A prosthetic hand's bending wrist stands on this part, which closes the end of a Ø47 mm forearm socket and is seen from outside, white, in rain and washing water. Measured from the centre of its lower face, a turning hub meets it from below with a Ø22 mm face, a Ø8 mm pilot 1.5 mm high and four M2.5 screws at ±7.4 and ±4.4 mm that reach 3.3 mm up; round the hub a thrust washer, Ø32.6 mm outside and Ø25.8 mm inside, lies against the same face; a Ø2 mm cable runs up through the middle, in a Ø8.4 × 2 mm rubber seal pressed in above the pilot; two lock sectors stand 3.3 mm above that face on feet 24.6 × 4 mm, centred 10.9 mm to each side, each held from below by two countersunk M2.5 screws at ±10.3 mm. Yoke lugs swing past the sectors out to 16 mm, down to 4.1 mm above the face, a spring carrier between the sectors tips down to 3.65 mm above it, a soft cuff comes down to 7.3 mm, a bellows is bonded round the top, and the worst knock brings 40 N m; 300 are needed a year.

The part joins two bolted patterns inside a round outline, so it is turned from 7075 and then milled. The flange is Ø47 mm and 7 mm high, which stays 0.3 mm under the cuff.

A recess of 26.4 × 33 mm takes the sectors' feet and gives the lugs 0.5 mm at each end. Its floor is 3.3 mm thick, which puts the feet at their height and leaves the lugs 0.8 mm, but the spring carrier only 0.35 mm when the wrist is fully bent. The flat rim left round the recess is the bonding face for the bellows.

The hub's screws find only those 3.3 mm of thread. Under 40 N m the far pair pulls about 1,070 N each, over roughly 19 mm² of thread: 55 MPa, which 7075 bears easily. The sectors' screws are countersunk into the lower face, so nothing stands out of it toward the socket.

The top edge is rounded to 1.2 mm. White powder coating covers the outside, with the fitting faces masked.

The model, in build123d:

```python
"""Wrist base. Its lower face lies at z = 8.7, not at z = 0; the sectors' feet run along x."""

import math
from build123d import *

FLANGE_D, FLANGE_Z, FLANGE_TOP, FLANGE_EDGE = 47, 8.7, 15.7, 1.2
HUB_PILOT = 8
RECESS_X, RECESS_Y, RECESS_R, RECESS_Z, SUNK_D = 13.2, 16.5, 3.3, 12, 5.7
HUB_SCREWS = [(x, y) for x in (-7.4, 7.4) for y in (-4.4, 4.4)]
LOCK_Y = 8.9
LOCK_T = 4
LOCK_SCREW_X = 10.3
LOCK_MID = LOCK_Y + LOCK_T / 2
SECTOR_SCREWS = [(x * LOCK_SCREW_X, y * LOCK_MID) for y in (-1, 1) for x in (-1, 1)]
CUT = Mode.SUBTRACT


def belt(*wheels):
    """The face inside a belt laid anticlockwise round (x, y, radius); a negative radius is hollow, none is a corner."""
    wheels = [(Vector(w[0], w[1]), w[2] if len(w) > 2 else 0) for w in wheels]
    runs = []
    for (a, ra), (b, rb) in zip(wheels, wheels[1:] + wheels[:1]):
        angle = math.atan2((b - a).Y, (b - a).X) - math.acos((ra - rb) / (b - a).length)
        out = Vector(math.cos(angle), math.sin(angle))
        runs.append((a + out * ra, b + out * rb))
    edges = []
    for (p, q), (r, _) in zip(runs, runs[1:] + runs[:1]):
        edges.append(Edge.make_line(p, q))
        if (r - q).length > 1e-6:
            edges.append(Edge.make_tangent_arc(q, q - p, r))
    return Face(Wire(edges))


def upward(profile, z0, z1):
    """A plan (x, y), extruded along z."""
    return Solid.extrude(Plane.XY.offset(z0) * profile, (0, 0, z1 - z0))


def slab(u0, u1, v0, v1, r=0.0):
    """A rectangle by its sides, with corners of radius r."""
    return belt((u1 - r, v0 + r, r), (u1 - r, v1 - r, r), (u0 + r, v1 - r, r), (u0 + r, v0 + r, r))


def spun(*points):
    """The solid that an (r, z) outline gives round z."""
    return Solid.revolve(Face(Wire.make_polygon([(r, 0, z) for r, z in points])), 360, Axis.Z)


def recess(grow=0.0):
    return slab(-RECESS_X - grow, RECESS_X + grow, -RECESS_Y - grow, RECESS_Y + grow, RECESS_R + grow)


with BuildPart() as base:
    r, pilot = FLANGE_D / 2, HUB_PILOT / 2
    add(spun((pilot + 0.3, FLANGE_Z), (r - 0.3, FLANGE_Z), (r, FLANGE_Z + 0.3), (r, FLANGE_TOP), (pilot, FLANGE_TOP), (pilot, FLANGE_Z + 0.3)))
    fillet(base.edges().filter_by(GeomType.CIRCLE).group_by(Axis.Z)[-1].sort_by(SortBy.RADIUS)[-1], FLANGE_EDGE)
    add(upward(recess(), RECESS_Z, FLANGE_TOP), mode=CUT)
    with Locations(*HUB_SCREWS):  # M2.5
        Cylinder(1.25, 30, mode=CUT)
    with Locations(Plane(origin=(0, 0, FLANGE_Z), z_dir=(0, 0, -1), x_dir=(1, 0, 0))), Locations(*SECTOR_SCREWS):
        CounterSinkHole(1.35, SUNK_D / 2, counter_sink_angle=90)

result = base.part
```
